- Pairs of these span each corner of a drone from rotor cage to rotor cage, and people will carry the craft by them. 160 a year.
- Datum: the middle of the straight line between the two M3 bolt holes in the cages' lugs, which are 309.7 mm apart.
- The two strips of a pair lie on either side of the 12 mm lugs. Around each bolt the cage leaves a round recess of 4.4 mm radius.
- Spokes and hubs stand under the span and reach about 7 mm above the line of the bolts, some 70 to 105 mm from the middle on both sides.
- Three 5 mm spacers tapped M3 join the pair, at the middle and at ±87.5 mm.
- Load: 110 N upward at the middle spacer. The strips' plane leans, so 90 N of it acts in that plane, shared by two strips.
- Bare hands, river water.

Strength under a hand picks the metal. In its plane each strip carries 45 N at mid-span: 45 x 309.7 / 4 = 3,480 N mm. At the middle hole an 8 x 2 mm section has 20 mm³ left, so the stress is about 175 MPa. The sideways part of the pull, 64 N, adds more than that again. The spacers tie the pair into a frame, so each strip carries 16 N across each 87.5 mm bay and bends most at the bay's ends: 16 x 87.5 / 2 = 700 N mm. The hole leaves 3.2 mm³ in that direction, which makes another 220 MPa, about 400 MPa in all. Plastic laminate would break near 100 MPa; 7075-T6 yields at around 500 MPa. That margin of a quarter holds only with all three spacers screwed tight.

A straight strip would hit the spokes. The middle run is therefore raised 16 mm above the bolts and drops to them outside ±129.5 mm. Its lower edge then lies 12 mm above the bolt line, clear of everything below.

The ends are round with a 4 mm radius, to fit the recesses, and all five holes are 3.2 mm. The strip is laser-cut from sheet. Its outline is chamfered 0.3 mm on both faces, because hands close round it, and it is painted against the water.

The part in build123d (millimetres):

```python
"""Brace strip, lying flat. Its bolt holes are at y = 44.5, so the brief's datum is 44.5 mm above the origin."""

import math
from build123d import *

PLATE = 2
EDGE_BREAK = 0.3  # chamfer round the outline on both faces, where a hand takes hold
CLOSE, COARSE = {2.5: 2.7, 3: 3.2}, {2: 2.6, 2.5: 3.1, 3: 3.6}  # ISO 273 holes by thread; all five in this strip are close
TILT, ROTOR_X, ROTOR_Y, ROTOR_Z = 45, 112.5, 222.5, 183.5
BRACE_OFFSET = -2
BRACE_W = 8
BRACE_FOOT = 89
BRACE_RISE = 60.5
BRACE_KNEE = 129.5
BRACE_SPACERS = (-87.5, 0, 87.5)


def polar(radius, angle, z=0):
    return Vector(radius * math.cos(math.radians(angle)), radius * math.sin(math.radians(angle)), z)


def spot(point, way):
    """A place at point whose z axis points along way."""
    return Location(Plane(origin=point, z_dir=way))


def across(point):
    """The mirror image of a point in the diagonal of the right rear corner."""
    return Vector(point.Y, point.X, point.Z)


def corner_plane(point, x_dir, z_dir):
    return Plane((point + across(point)) / 2, x_dir, z_dir)


def flat(plane, point):
    """A point as it lies on a plane's sketch."""
    local = plane.to_local_coords(point)
    return local.X, local.Y


def both(points):
    """The points and their mirror images in the y axis, in one run."""
    return [*points, *[(-x, y) for x, y in reversed(points)]]


SLOPE = Pos(0, ROTOR_Y, ROTOR_Z) * Rot(TILT, 0, 0)
GUARD = Plane(SLOPE * Pos(ROTOR_X, 0, 0))  # the right guard of the rear side
SKEW = math.degrees(math.atan(math.sin(math.radians(TILT))))
BRACE_ALONG, BRACE_ACROSS = polar(1, 180 - SKEW), polar(1, 90 - SKEW)
BRACE_LUG = spot(BRACE_ALONG * BRACE_FOOT + BRACE_ACROSS * BRACE_OFFSET, BRACE_ACROSS)
BRACE = corner_plane(GUARD.from_local_coords(BRACE_ACROSS * BRACE_OFFSET), (-1, 1, 0), (1, 1, 1))
BRACE_EYE = flat(BRACE, GUARD.from_local_coords(BRACE_LUG.position))


def screw_holes(points, thread=2.5, fit=COARSE):
    with Locations(*points):
        Circle(fit[thread] / 2, mode=Mode.SUBTRACT)


def rims(plate):
    """The outline's edges on both faces of a flat piece."""
    return [edge for face in plate.faces().filter_by(Plane.XY) for edge in face.outer_wire().edges()]


def outline(*points, mode=Mode.ADD):
    """A polygon through the points, whichever way they run."""
    turn = sum(a[0] * b[1] - a[1] * b[0] for a, b in zip(points, (*points[1:], points[0])))
    Polygon(*(points if turn > 0 else points[::-1]), align=None, mode=mode)


def near(sketch, points):
    return [sketch.vertices().sort_by_distance((x, y, 0))[0] for x, y in points]


def tangent(point, centre, radius, side):
    """Where a line from the point touches a circle."""
    ray = Vector(*point) - Vector(*centre)
    angle = math.degrees(math.atan2(ray.Y, ray.X) + side * math.acos(radius / ray.length))
    return tuple(Vector(*centre) + polar(radius, angle))[:2]


radius = BRACE_W / 2
fall = math.atan2(BRACE_RISE - BRACE_EYE[1], BRACE_EYE[0] - BRACE_KNEE)
mitre = radius * math.tan(fall / 2)
knee_out, knee_in = (BRACE_KNEE + mitre, BRACE_RISE + radius), (BRACE_KNEE - mitre, BRACE_RISE - radius)
half = [knee_out, tangent(knee_out, BRACE_EYE, radius, -1), tangent(knee_in, BRACE_EYE, radius, 1), knee_in]
with BuildPart() as strip:
    with BuildSketch() as arch:
        outline(*both(half))
        fillet(near(arch, both([knee_out, knee_in])), 4)
        with Locations(*both([BRACE_EYE])):
            Circle(radius)
        screw_holes(both([BRACE_EYE]) + [(s, BRACE_RISE) for s in BRACE_SPACERS], 3, CLOSE)
    extrude(amount=PLATE)
    chamfer(rims(strip), EDGE_BREAK)

result = strip.part
```
